Could you take the upper half of a welding table's telescopic leg? Heights count from its lower end.

The lower half is an 88.9 mm square tube, 6.35 wall, 333 long. Behind its front wall are M20 threads, at 73 to 313 mm from its own lower end by 40. Two bolts, 80 mm apart, must hold it at six settings 40 mm apart, with its end from 205 down to 5 mm below yours. It may be turned half round for one setting. Bolted, it must have no play; loose, it must slide even after years of damp and dust.

A 15 mm plate fills your upper end, which bears on the table. The load is 10 kN, with 360 Nm in any direction from the wheel. The user should see when the holes line up. We need 1200 a year.

Stock 304 tube, 101.6 square with a 4.76 wall, leaves 3.2 mm of play for sliding and needs no paint. The bolts take up the play by drawing the inner tube against one wall.

Front holes of 21 mm at 28 and 108 mm give the five longer settings. For the shortest, the inner tube is turned and bolted through the back wall, at 68 and 148. The inner tube then reaches 328 mm up. With the 15 mm plate and 2 mm to spare, that makes 345.

Two M8 threads at the back, 16 mm up and 38 mm either side of centre, take set screws that prop the inner tube near its side walls against the wheel's moment. The back wall there is the weak spot, so a leg should be proof loaded.

A hexagonal window, 30 across flats, sits between the front bolts and shows the next hole. The tube is sawn and drilled, then the window is milled.

The part in build123d (millimetres):

```python
"""Outer tube."""

from build123d import *

OUTER, OUTER_L = 101.6, 345  # stock tube 4 x 3/16 in
OUTER_WALL = 4.76
TUBE_R = 4
STEP = 40
BOLT_ZS = [28 + i * STEP for i in (0, 2)]  # from the outer tube's lower end
BACK_ZS = [z + STEP for z in BOLT_ZS]  # take both bolts at the lowest step, with the lower leg turned half round
BOLT_HOLE = 21
SET_XS, SET_Z = (-38, 38), 16  # set screws in the back wall prop the inner tube's side walls against the load's moment
WINDOW_Z, WINDOW_AF, WINDOW_R = sum(BOLT_ZS) / 2, 30, 2.5  # shows when the holes line up
M8 = 8
HANGING = (Align.CENTER, Align.CENTER, Align.MAX)


def make_tube(side, wall, length, front_holes, back_holes):
    with BuildPart() as tube:
        with BuildSketch():
            RectangleRounded(side, side, TUBE_R)
            offset(amount=-wall, mode=Mode.SUBTRACT)
        extrude(amount=length)
        for holes, way in ((front_holes, 1), (back_holes, -1)):
            with BuildSketch(Plane.XZ), Locations([(0, z) for z in holes]):
                Circle(BOLT_HOLE / 2)
            extrude(amount=way * side, mode=Mode.SUBTRACT)
    return tube.part


blank = make_tube(OUTER, OUTER_WALL, OUTER_L, BOLT_ZS, BACK_ZS)
with BuildPart() as tube:
    add(blank)
    with BuildSketch(Plane.XZ.offset(OUTER / 2)) as window:
        with Locations((0, WINDOW_Z)):
            RegularPolygon(WINDOW_AF / 2, 6, major_radius=False)
        fillet(window.vertices(), WINDOW_R)  # room for the cutter
    extrude(amount=-OUTER_WALL, mode=Mode.SUBTRACT)
    with Locations(Plane.XZ.offset(OUTER_WALL - OUTER / 2)), Locations([(x, SET_Z) for x in SET_XS]):
        Cylinder(M8 / 2, OUTER_WALL, align=HANGING, mode=Mode.SUBTRACT)

result = tube.part
```
